Design the open-topped case of a small drone's slide-in battery pack. Datum: the bay's centreline, front stop (y = 0, tail positive) and floor (z = 0).

- Bay: 33.6 mm wide at the top and 33.1 at the floor, 14.7 high, open at the tail, which curves from y = 76 on the centreline to 74 at the sides, with 0.6 radii along its lower corners.
- Cell: 30 x 52 x 11, growing a tenth in thickness with age.
- Circuit board: 28 wide, 12 high, 0.8 thick, upright across the front, front face at y = 2.4. Solder joints, all 8.6 mm or more above its lower edge, stand 1 mm before it. Its charge lamp, on the rear face at x = -7.8 near the lower edge, must be visible from below when the pack is out of the bay, where it is charged.
- Two sprung contacts, 4 wide, at x = ±7.5, slope in from above the front and touch the board at z = 8. Together they push the pack out with 5.4 N.
- A glued lid closes the case at z = 13.4.
- The bay's floor, 1.2 thick, has a window 15 wide from y = 63.2 to 72.3, and from there a slot 6.4 wide to the tail.

The pack must stay home by itself and come out by hand, without tools. 200,000 a year.

The pack has to hold itself in, so the latch is part of the case: an ABS moulding with 1.1 mm walls, parted at its rim.

- **Latch.** A tongue 13 mm long and 13 wide is cut free in the floor. Its ramped barb is 0.9 mm deep and hooks 0.8 mm into the bay's window, or 0.9 when the pack lies on the bay's floor. The thumb presses 9.6 mm from the root, so lifting the tip 0.9 mm strains the root by 3 x 1.1 x 0.9 / (9.6 x (3 x 13 - 9.6)) = 1.1 %, which ABS bears repeatedly. Three ribs reach through the window as a thumb pad.
- **Grip.** A ribbed tab, 12 mm wide, stands 9.3 mm out of the case's tail.
- **Inside.** The depth of 12.2 mm leaves 1.2 over the new cell. Ribs form the board's slot and stop the cell's rear end. The board stands 1.15 mm behind the front wall at the rim and, as the wall leans, 0.95 at the floor. Its lowest solder joints have 1.09.
- **Openings.** Two front windows, open at the top, admit the contacts. Their edges lean 4° because the mould shuts there. A 2.4 mm hole shows the lamp.
- **Outside.** The case is 33 mm wide at the rim and 32.6 at its floor, as the bay narrows too. Lower edges rounded by 1.2 mm clear the bay's radii and lead it in.

CAD program (FreeCAD, mm):

```python
"""Pack case. The origin is the aircraft's: the bay's front stop lies at y = -16.15, and its floor at z = 9.2."""

import math
import FreeCAD as App
import Part
from FreeCAD import Vector

WALL = 1.2
THIN = 1.1
DRAFT = 1
COVE = 0.6
SHUT = 4  # degrees at the edges of windows, where the mould's halves shut on each other
FIT = 0.1
PCB = 0.8
BELLY_Z = 8
CELL, SWELL = (30, 52, 11), 1.2  # room over the pouch, which grows by a tenth as it ages
PACK_HALF = 16.5
PACK_FRONT = -16
PACK_LOW = BELLY_Z + WALL + FIT
PACK_HEIGHT = CELL[2] + SWELL + 2 * THIN
PACK_TOP = PACK_LOW + PACK_HEIGHT
PACK_PLAN = [(PACK_HALF, PACK_FRONT, 1.6), (PACK_HALF, 57.5, 1.6), (0, 60.9, 60)]
PACK_BOARD = (28, 12)
CELL_Y = -9.5
CHARGE_LAMP, PEEP_D = (7.8, 1.3), 2.4  # the lamp on the pack's board, and the hole in the floor that shows it
JOINT_ROOM = 1.15
PACK_EDGE = 1.2
PULL_TAB, PULL_RIBS = (12, 8), (4.4, 7.2)
LATCH_ROOT = 43
LATCH_TIP = 56
LATCH_HALF = 6.5
BARB = (3.5, 0.9)
LATCH_PAD, LATCH_RIBS = (2.8, 0.9), (50.4, 52.6, 54.8)  # the thumb pad: half width, and how far it stands under the belly
CONTACT_X = 7.5
CONTACT = (4, 0.4)


def both(half):
    """A whole plan, anticlockwise, from its left half."""
    return half + [(-x, y, r) for x, y, r in reversed(half) if x]


def outline(corners, z, inset=0):
    """A convex polygon at height z with round corners, moved in by inset."""
    spots = [Vector(x, y, z) for x, y, _ in corners]
    moved = []
    for k, spot in enumerate(spots):
        way = (spot - spots[k - 1]).normalize()
        onward = (spots[(k + 1) % len(spots)] - spot).normalize()
        half = way.getAngle(onward) / 2
        inward = onward - way
        corner = spot + inward * (inset / math.sin(2 * half))
        radius = corners[k][2]
        if radius:
            radius = max(radius - inset, 0.3)
            reach = radius * math.tan(half)
            middle = corner + inward.normalize() * (radius / math.cos(half) - radius)
            moved.append((corner - way * reach, middle, corner + onward * reach))
        else:
            moved.append((corner, None, corner))
    edges = []
    for k, (start, middle, end) in enumerate(moved):
        edges.append(Part.LineSegment(moved[k - 1][2], start).toShape())
        if middle is not None:
            edges.append(Part.Arc(start, middle, end).toShape())
    return Part.Wire(edges)


def lean(height, angle=DRAFT):
    return abs(height) * math.tan(math.radians(angle))


def oblong(x0, x1, y0, y1, radius=0):
    return [(x0, y0, radius), (x1, y0, radius), (x1, y1, radius), (x0, y1, radius)]


def rib(corners, tip, root, draft=DRAFT):
    """A prism that has its plan's size at tip, and grows toward root by the draft."""
    return Part.makeLoft([outline(corners, tip), outline(corners, root, -lean(tip - root, draft))], True, True)


def flip(shape):
    """The same on the other side of the aircraft."""
    return shape.mirror(Vector(0, 0, 0), Vector(1, 0, 0))


PACK_SPLIT = PACK_TOP - THIN
PACK_BOARD_Y = PACK_FRONT + THIN + JOINT_ROOM


def pack_body(wall=0):
    """Its rounded lower edges clear the radii in the bay's corners, and lead it in."""
    plan = both([(x, y, max(radius, wall + COVE + 0.4)) for x, y, radius in PACK_PLAN])
    low = PACK_LOW + wall
    body = Part.makeLoft([outline(plan, low, wall + lean(PACK_HEIGHT, 0.8)), outline(plan, PACK_SPLIT, wall)], True, True)
    floor_edges = [e for e in body.Edges if e.CenterOfMass.z < low + 0.01]
    return body.makeFillet(COVE if wall else PACK_EDGE, floor_edges)


def contact_windows():
    half, sill, top = CONTACT[0] / 2 + 0.6, PACK_LOW + 3.5, PACK_TOP + 1
    return [rib(oblong(x - half, x + half, PACK_FRONT - 1, PACK_BOARD_Y - 0.2 - lean(top - sill, SHUT)), sill, top, draft=SHUT) for x in (CONTACT_X, -CONTACT_X)]


(barb, deep), (pad, proud), (tab, reach), tail = BARB, LATCH_PAD, PULL_TAB, PACK_PLAN[2][1]
part = pack_body()

# The pull tab, ribbed underneath
pull = Part.Face(outline(oblong(-tab / 2, tab / 2, PACK_PLAN[1][1], tail + reach, 2), PACK_SPLIT))
part = part.fuse(pull.extrude(Vector(0, 0, -THIN)))
part = part.fuse([rib(oblong(1.5 - tab / 2, tab / 2 - 1.5, tail + y - THIN / 2, tail + y + THIN / 2), PACK_SPLIT - THIN - 0.8, PACK_SPLIT - THIN) for y in PULL_RIBS])
part = part.removeSplitter()
peep = Part.makeCylinder(PEEP_D / 2, 2 * THIN, Vector(-CHARGE_LAMP[0], PACK_BOARD_Y + PCB + PEEP_D / 2 + FIT, PACK_LOW))
part = part.cut([pack_body(THIN), *contact_windows(), peep])

# The board's slot, and the cell's rear stops
edge, side, cell_end = PACK_BOARD[0] / 2 - 0.8, PACK_HALF - 0.6, CELL_Y + CELL[1] + 0.4
plans = [
    oblong(edge, side - 0.4, PACK_FRONT + 0.8, PACK_BOARD_Y - 0.25),
    oblong(edge, side, PACK_BOARD_Y + PCB + 0.15, PACK_BOARD_Y + PCB + 0.15 + THIN),
    oblong(side - 5, side, cell_end, cell_end + THIN),
]
ribs = [rib(plan, PACK_SPLIT - 2, PACK_LOW + 0.9) for plan in plans]
part = part.fuse(ribs + [flip(r) for r in ribs]).removeSplitter()

# The latch: a tongue in the floor with a ramped barb, and a ribbed pad that stands out under the belly
slot_low, slot_height = PACK_LOW - THIN - FIT, 2 * (THIN + FIT)
slot = Part.makeBox(2 * LATCH_HALF + 2, LATCH_TIP + 1 - LATCH_ROOT, slot_height, Vector(-LATCH_HALF - 1, LATCH_ROOT, slot_low))
tongue = Part.makeBox(2 * LATCH_HALF, LATCH_TIP + 1 - LATCH_ROOT, slot_height, Vector(-LATCH_HALF, LATCH_ROOT - 1, slot_low))
part = part.cut(slot.cut(tongue))
ramp = [(LATCH_TIP - barb, PACK_LOW), (LATCH_TIP - 1.2, PACK_LOW - deep), (LATCH_TIP, PACK_LOW - deep), (LATCH_TIP, PACK_LOW)]
ramp = Part.Face(Part.makePolygon([Vector(-LATCH_HALF, y, z) for y, z in ramp + ramp[:1]]))
part = part.fuse(ramp.extrude(Vector(2 * LATCH_HALF, 0, 0))).removeSplitter()
part = part.fuse([rib(oblong(-pad, pad, y - THIN / 2, y + THIN / 2, 0.4), BELLY_Z - proud, PACK_LOW + FIT) for y in LATCH_RIBS])

result = part.removeSplitter()
Part.show(result)
```
